The switchgear inside a robot station's cabinet, 11.5 kg, goes on one plate that is wired on the bench and then lowered into place. Axes: x from the centre line, y from the column's axis, z from the floor.

Front support: a steel mast, rear face y 186, with M6 threads at x 22, z 260, 505 and 750. Rear support: a cabinet wall, inner face y 888, with M5 screws coming through at the same x and z.

Devices face −x, where the cabinet's frame is at x −185; the deepest is 150 mm. They need M5 threads (y, z):
- two rails: y 402, 620, 838 at z 715 and 545
- 48 V supply: y 402 and 658, z 234 and 426
- lift drive: y 757 and 803, z 238 and 422
- earth: (400, 630)

The devices' metal cases must be earthed through the plate. 500 a year.

I bend one sheet into a shallow channel that spans from mast to wall. Galvanised steel, 3 mm thick, needs no paint, so devices and earth screw make contact on bare zinc.

The mounting face is at x 0. That leaves 35 mm between the deepest device and the cabinet's frame. Both ends fold away from the devices by 35 mm: one leg lies on the mast, the other on the rear wall, and both meet their screws at x 22. The folds also stiffen the long edges' ends, and all six fixings stay clear of the wiring.

The plate reaches from z 210 to 800, from just under the lowest device screws to above the upper rail.

Eighteen M5 threads are tapped straight into the sheet, with nearly four turns each, so no nuts are needed behind the plate. The three holes at the mast are 6.6 mm, for M6.

The part in FreeCAD (millimetres):

```python
"""Electrical plate."""

import FreeCAD as App
import Part
from FreeCAD import Vector

CLEAR = {3: 3.4, 4: 4.5, 5: 5.5, 6: 6.6, 8: 9, 10: 11, 12: 13.5}
SIDES = (-1, 1)
CAB_REAR = 890
PANEL_T = 2
PLATE_T, PLATE_Z, PLATE_LEG, PLATE_SCREW_Z = 3, (210, 800), 35, (260, 505, 750)  # electrical plate
DIN_Y, DIN_L, DIN_Z = 390, 460, (715, 545)  # TS35 rails
PLATE_UNITS = {"Bus supply": (530, 330, 280, 178, 64), "Lift drive": (780, 330, 70, 170, 150)}
UNIT_EAR = 14
COLUMN = 220
CARRIAGE_T = 20
GUIDE_H = 40
RAIL_SEAT = 2
CARRIAGE_Y = COLUMN / 2 + CARRIAGE_T
BLOCK_Y = CARRIAGE_Y - RAIL_SEAT
MAST_Y = BLOCK_Y + GUIDE_H - RAIL_SEAT
MAST_T = 20


def rounded_block(x, y1, y2, radius):
    """A block from x to the ends of the legs, its upright edges at x rounded."""
    block = Part.makeBox(PLATE_LEG - x, y2 - y1, PLATE_Z[1] - PLATE_Z[0], Vector(x, y1, PLATE_Z[0]))
    edges = [e for e in block.Edges if e.BoundBox.ZLength > 1 and abs(e.CenterOfMass.x - x) < 0.01]
    return block.makeFillet(radius, edges)


def drilled(shape, spots, way, d, depth):
    return shape.cut([Part.makeCylinder(d / 2, depth, spot, way) for spot in spots])


MAST_BACK = MAST_Y + MAST_T
PLATE_SCREW_X = 22


def plate_screws(y):
    return [Vector(PLATE_SCREW_X, y, z) for z in PLATE_SCREW_Z]


EARTH = (DIN_Y + 10, 630)


def din_screws(x):
    return [Vector(x, DIN_Y + along, z) for z in DIN_Z for along in (12, DIN_L / 2, DIN_L - 12)]


def ear_screws(name, x):
    y, z, length, height, _ = PLATE_UNITS[name]
    return [Vector(x, y + a * (length / 2 - 12), z + b * (height + UNIT_EAR) / 2) for a in SIDES for b in SIDES]


back = CAB_REAR - PANEL_T
plate = rounded_block(0, MAST_BACK, back, 2 * PLATE_T)
plate = plate.cut(rounded_block(PLATE_T, MAST_BACK + PLATE_T, back - PLATE_T, PLATE_T))
plate = drilled(plate, plate_screws(MAST_BACK), Vector(0, 1, 0), CLEAR[6], PLATE_T)
plate = drilled(plate, plate_screws(back), Vector(0, -1, 0), 5, PLATE_T)
web_screws = din_screws(0) + [spot for name in PLATE_UNITS for spot in ear_screws(name, 0)] + [Vector(0, *EARTH)]
plate = drilled(plate, web_screws, Vector(1, 0, 0), 5, PLATE_T)

result = plate
Part.show(result)
```
